A toy's turret is raised by a motor at 9,000 rpm, and has to stay put when the power is off. The driving piece sits on the motor's shaft, which is 2 mm thick with a 2.1 mm knurl and stands 7.5 mm out of the motor's face. It drives an acetal wheel with 36 teeth of module 0.5 and an 18.6 mm tip diameter. The wheel's axis passes 12 mm from the shaft's and 9.2 mm in front of the motor's face. The motor's bearing boss, 6 mm across, stands 1.6 mm out of that face, and the first thing in the way beyond is a screw post of the housing, 16 mm from the face. Pushing on the turret can put 4 mN·m on the wheel. 100,000 a year.

To hold without power, the thread must be too flat for the wheel to drive. One start of 1.57 mm lead on a 6 mm pitch diameter gives a lead angle of 4.8°. Friction between brass and acetal locks that.

At 9,000 rpm the thread slides at π × 6 mm × 150/s = 2.8 m/s. Brass carries that heat away from the plastic wheel, and free-cutting C360 is drilled, threaded and parted off the bar in one set-up.

The wheel's rim dips into the thread for about 3.8 mm either side of its centre, so the thread must reach 13 mm from the motor. A 12 mm worm starting 1.8 mm off the face does so. The shaft fills only 5.7 mm of it, which is enough grip for this load. The bore is drilled 5/64 inch (1.984 mm), tight on the knurl, with a small lead-in.

CAD program (build123d, mm):

```python
"""Worm. One right-hand start; its lead angle of under 5 degrees holds the turret.
Z runs along the shaft, away from the motor; z = 0 is the worm's near end, 1.8 mm off the motor's face."""

from math import pi, radians, tan
from build123d import *

DRAFT = 1.0
MODULE = 0.5
WORM_D = 6
WORM_L = 12
WORM_BORE = 1.984
CUT = Mode.SUBTRACT


def lean(height, draft=DRAFT):
    return height * tan(radians(draft))


def turned(profile, at=(0, 0), on=Plane.XY, mode=Mode.ADD):
    """Revolves a profile of (radius, z) about an axis along z."""
    face = Face(Wire.make_polygon([(r, 0, z) for r, z in profile]))
    add(on.location * Pos(*at) * Solid.revolve(face, 360, Axis.Z), mode=mode)


WORM_LEAD = pi * MODULE
WORM_TIP_R, WORM_ROOT_R, WORM_GROOVE, WORM_LEAD_IN = WORM_D / 2 + 0.5, WORM_D / 2 - 0.5, 0.4, 0.3

out = WORM_TIP_R + 0.1
wide = WORM_GROOVE / 2 + lean(out - WORM_ROOT_R, 20)
groove = Face(Wire.make_polygon([(WORM_ROOT_R, 0, -WORM_GROOVE / 2), (out, 0, -wide), (out, 0, wide), (WORM_ROOT_R, 0, WORM_GROOVE / 2)]))
turn = Solid.sweep(groove, Edge.make_helix(WORM_LEAD, WORM_LEAD, WORM_D / 2), is_frenet=True)
with BuildPart() as p:
    Cylinder(WORM_TIP_R, WORM_L, rotation=(0, 0, 90), align=(Align.CENTER, Align.CENTER, Align.MIN))
    for k in range(-1, int(WORM_L / WORM_LEAD) + 2):
        add(turn.translate((0, 0, k * WORM_LEAD), transform=True), mode=CUT)
    turned([(0, 0), (WORM_BORE / 2 + WORM_LEAD_IN, 0), (WORM_BORE / 2, WORM_LEAD_IN), (WORM_BORE / 2, WORM_L), (0, WORM_L)], mode=CUT)

result = p.part
```
